A glass laser tube lies in two vee-shaped saddles. This part goes over the top and holds it down without cracking it. Each machine has two, so 400 a year.

Use the tube's axis as datum. The tube is 55 mm across, give or take 2, and wears a rubber sleeve 2 mm thick and 20 long. The saddle below has ears whose upper faces are 20 mm under the axis. Two M5 studs rise from them, 47 mm to each side; a thin nut on each reaches up to 17.5 mm under the axis, and the studs end 5 mm above it. Your part is drawn down by nuts on these studs.

The tube weighs 2 kg and carries high voltage at one end. Users take the cap off to change tubes, working from behind. There is 60 mm to each side of the axis before the water hose.

Glass wants a soft, even grip, and high voltage is near, so the cap is plastic: acetal, which is tough and springy. At 400 a year a mould wouldn't pay, so it is laser cut from 15 mm sheet and only the stud slots are milled.

The shape is an arch with two ears. Its inside radius is 29.2 mm, while tube and sleeve have 29.5, so a nominal tube squeezes the rubber by 0.3 mm. The wall is 8 mm, and the legs run straight down from the arch, so they can spring apart for a 57 mm tube. Each leg must then move out 1 mm at the axis to keep the squeeze at 0.3 mm, and as the arch opens by 2.6 degrees, the leg's foot, 14 mm lower, swings out about 1.6 mm. A round 5.5 mm hole would allow only 0.25 mm, and the cap would pinch the glass. So the studs pass through milled slots, 5.5 mm wide and 9 mm long, with their length across the tube; these let each leg move 2 mm. Under each nut goes a plain M5 washer, 10 mm across and 1 mm thick, or the nut would bear only on the slot's two long edges and sink into the acetal; the studs are long enough for it.

The ears' undersides lie 14 mm below the axis, 3.5 mm above the thin nuts. That gap matters: the nuts pull the cap onto the rubber and never onto the saddle. A 53 mm tube sits lower in the vee and needs the cap about 2 mm further down, which the gap allows.

The ears are 8 mm thick and end at 55 mm, clear of the hose. Their slots slip easily over the studs.

The part in build123d (millimetres):

```python
"""Saddle cap."""

import math
from functools import cache
from build123d import *

CLEAR = {2.5: 2.9, 3: 3.4, 4: 4.5, 5: 5.5, 6: 6.6, 8: 9, 10: 11}
TUBE_D = 55
SADDLE_T = 15
SADDLE_STUD = 47
CAP_EAR = (-14, -6)
CAP_WALL = 8
EAR_SLOT = (CLEAR[5], 9)  # its length lies across the tube; a plain washer covers it under the nut
LINER_T = 2
LINER_SQUEEZE = 0.3
SADDLE_SEAT, SADDLE_END = TUBE_D / 2 + LINER_T - LINER_SQUEEZE, SADDLE_STUD + 8
X, Y, Z = (1, 0, 0), (0, 1, 0), (0, 0, 1)
SIDES = (-1, 1)
CUT = Mode.SUBTRACT
CENTRE = ((0, 0),)


def about(size, middle=0):
    return middle - size / 2, middle + size / 2


def across(axis, where):
    return {X: Plane.YZ.offset(where), Y: Plane.XZ.offset(-where), Z: Plane.XY.offset(where)}[axis]


def prism(axis, span, corners, mode=Mode.ADD):
    """An outline; a third number rounds that corner."""
    with BuildSketch(across(axis, span[0])) as outline:
        Polygon(*[c[:2] for c in corners], align=None)
        for radius in sorted({c[2] for c in corners if len(c) > 2}):
            fillet([v for v in outline.vertices() if any(c[2:] == (radius,) and math.dist(c[:2], (v.X, v.Y)) < 1e-5 for c in corners)], radius)
    extrude(outline.sketch, span[1] - span[0], dir=axis, mode=mode)


def rods(axis, span, d, points=CENTRE, mode=Mode.ADD):
    with BuildSketch(across(axis, span[0])) as circles:
        with Locations(*points):
            Circle(d / 2)
    extrude(circles.sketch, span[1] - span[0], dir=axis, mode=mode)


def holes(axis, span, d, points=CENTRE):
    rods(axis, span, d, points, CUT)


def pads(axis, span, size, radius=0, points=CENTRE, mode=Mode.ADD):
    """Rectangles with round corners; slots, if the radius is half their width."""
    with BuildSketch(across(axis, span[0])) as shapes:
        with Locations(*points):
            if not radius:
                Rectangle(*size)
            elif 2 * radius < min(size):
                RectangleRounded(*size, radius)
            else:
                SlotOverall(max(size), min(size), rotation=90 * (size[1] > size[0]))
    extrude(shapes.sketch, span[1] - span[0], dir=axis, mode=mode)


def windows(axis, span, size, radius=0, points=CENTRE):
    pads(axis, span, size, radius, points, CUT)


@cache
def make_saddle_cap():
    """It stays clear of the saddle, so that its nuts draw it onto the liner; its slots let the legs spring apart for a stout tube."""
    inside, (low, high) = SADDLE_SEAT, CAP_EAR
    outside = inside + CAP_WALL
    half = [(SADDLE_END, low), (SADDLE_END, high), (outside, high), (outside, outside, outside - 1)]
    with BuildPart() as cap:
        prism(X, about(SADDLE_T), half + [(-y, *rest) for y, *rest in half[::-1]])
        windows(X, about(SADDLE_T), (2 * inside, 4 * inside), inside, [(0, -inside)])
        windows(Z, CAP_EAR, EAR_SLOT, EAR_SLOT[0] / 2, [(0, s * SADDLE_STUD) for s in SIDES])
    return cap.part


result = make_saddle_cap()
```
